Four equal pins in each glazing robot, 240 a year, hold the two ends of the lift cylinder and the two stabiliser legs. Each goes through a pair of 12 mm lugs with 30 mm bores and inner faces 84 mm apart, with an eye between them that is 82 mm wide on the cylinder and 83 mm on the legs, and the cylinder can push with 106 kN. The pin must not turn in the lugs: an M6 screw with a 10 mm head stands on one lug, 22 mm from the pin's axis, and at the far end an end cap is held by a central M8 screw, outdoors and with grease.

Shear is modest: 106 kN over two sections of 30 mm is 75 MPa. Bending decides. With the load spread over the eye and borne in the middle of each lug, the pin sees 53 kN × 27.5 mm = 1.46 kN m, about 550 MPa. Ordinary structural steel would yield, so I turn it from 42CrMo4 bar sold quenched and tempered, with a yield of 750 MPa. It needs no heat treatment afterwards.

The shank is 29.95, which slides into the bores, and 108.5 long: both lugs, the space between them and 0.5 of end play. A head 40 across and 4 thick stops it on one side. A 10.5 notch in the head's rim fits round the screw's head and keeps the pin from turning, without touching the shank. The other end has a 1 mm chamfer and an M8 thread 17 deep for the cap.

The part in CadQuery (millimetres):

```python
"""Lift pin."""

import math
import cadquery as cq

PITCH = {4: 0.7, 5: 0.8, 6: 1, 8: 1.25, 10: 1.5, 12: 1.75, 16: 2, 20: 2.5}
PIN_PLAY = 0.05
END_PLAY = 0.5
LIFT_PIN = 30
LUG_T = 12
LUG_IN = 42
PIN_HEAD_T = 4
KEEPER = 7
KEEPER_NOTCH = 10.5


def blind_threads(d, depth, place):
    """Tapped holes, drilled three pitches deeper than their thread."""
    pitch = PITCH[d]
    core, floor = (d - pitch) / 2, -depth - 3 * pitch
    tip = floor - core / math.tan(math.radians(59))
    return (
        cq.Workplane("XZ", origin=place)
        .polyline([(0, 0), (d / 2, 0), (d / 2, -depth), (core, -depth), (core, floor), (0, tip)])
        .close()
        .revolve(360, (0, 0), (0, 1))
    )


def keeper(pin):
    """Where the screw stands whose head keeps a pin from turning."""
    return (pin / 2 + KEEPER, 0)


LIFT_GRIP = 2 * (LUG_IN + LUG_T)
d = LIFT_PIN
grip = LIFT_GRIP

head = (
    cq.Workplane("XY")
    .workplane(offset=-PIN_HEAD_T)
    .circle((d + 10) / 2)
    .extrude(PIN_HEAD_T)
    .faces("<Z")
    .chamfer(1)
)
notch = (
    cq.Workplane("XY")
    .workplane(offset=-PIN_HEAD_T)
    .moveTo(*keeper(d))
    .circle(KEEPER_NOTCH / 2)
    .extrude(PIN_HEAD_T)
)

pin = (
    cq.Workplane("XY")
    .circle((d - PIN_PLAY) / 2)
    .extrude(grip + END_PLAY)
    .faces(">Z")
    .chamfer(1)
    .union(head.cut(notch))
    .cut(blind_threads(8, 17, (0, 0, grip + END_PLAY)))
)

result = pin
```
